A dark strip on the sloping front of a cart's nose hides infrared sensors and carries the charging pads. Take the point midway between the pads as datum. The pads, each 57 by 10 mm, are centred 30 mm to either side, with a wire through the middle of each. Range sensors look out square 92 mm to either side, 1.3 mm below the datum, through apertures within 9 by 6 mm; beacon receivers sit at 78 mm. The slope is flat from 6.4 mm below the datum to 18 mm above it, and 260 mm wide. Sprung contacts press each pad with 1.7 N. The nose backs the strip, except at openings 10 mm wide behind the wires, sensors and receivers. The strip is wiped daily. 800 a year.

One flat piece has to pass infrared, look dark and carry two pads. Black acrylic of an infrared-passing grade does all three. Laser cutting gives the outline and both holes in one pass, so 800 a year need no mould. It leaves the edges under tension, and a daily wipe with an alcohol cleaner would craze them; so the cut strips are annealed at 80 °C for two hours and cooled slowly before the pads go on.

The sheet is 1.5 mm thick. In thin sheet little of a sensor's light strays sideways from the emitter to the receiver. The nose behind supports it, except across the 10 mm openings for the pads' wires, just where the contacts press. There 1.7 N bends the sheet with 1.7 × 10 / 4 = 4.3 N mm; beside the hole 7.8 mm of its height is left, so the stress is about 1.5 MPa, against some 70 MPa that acrylic bears.

The straight band is 12 mm high, which leaves 1 mm above and below each pad. It stays straight to about 97 mm from the centre, so the sensors at 92 mm look through full height. Beyond that the ends curl upward, to an overall width of 244 mm. Two 4.2 mm holes, 30 mm either side of centre, let the pads' wires through behind the pads, where nothing shows.

The part in build123d (millimetres):

```python
"""Nose window, drawn from its back face; the origin lies 12 mm up the slope from the point midway between the pads."""

import functools
import math
from build123d import *

STRIP = [((105, -18), 24), ((124, -4), 4.5), ((117, 5), 4.5), ((101, -6), 12)]  # across, and up the slope from the origin; then the corner's radius
WINDOW_T, PAD_AT = 1.5, -12
PAD_X = 30
PAD_WIRE_D = 4.2
SIDES = (1, -1)
SUB = Mode.SUBTRACT


def rounded(corners):
    """The arcs and lines of a closed outline."""
    ends = []
    for (a, _), (p, r), (b, _) in zip(corners[-1:] + corners, corners, corners[1:] + corners[:1]):
        p = Vector(p)
        u, v = (Vector(a) - p).normalized(), (Vector(b) - p).normalized()
        half = math.radians(u.get_angle(v)) / 2
        ends.append((p + u * (r / math.tan(half)), p + (u + v).normalized() * (r / math.sin(half) - r), p + v * (r / math.tan(half))) if r else (p,))
    edges = []
    for arc, following in zip(ends, ends[1:] + ends[:1]):
        edges += [Edge.make_three_point_arc(*arc)] if len(arc) > 1 else []
        edges.append(Edge.make_line(arc[-1], following[0]))
    return edges


def both_halves(half):
    return half + [((-u, v), r) for (u, v), r in half[::-1]]


def wire(corners, plane=Plane.XY):
    return Wire(rounded(corners)).moved(plane.location)


def face(corners, plane=Plane.XY):
    return Face(wire(corners, plane))


@functools.cache
def make_nose_window():
    with BuildPart() as window:
        with BuildSketch():
            add(face(both_halves(STRIP)))
            with Locations(*((k * PAD_X, PAD_AT) for k in SIDES)):
                Circle(PAD_WIRE_D / 2, mode=SUB)
        extrude(amount=WINDOW_T)
    return window.part


result = make_nose_window()
```
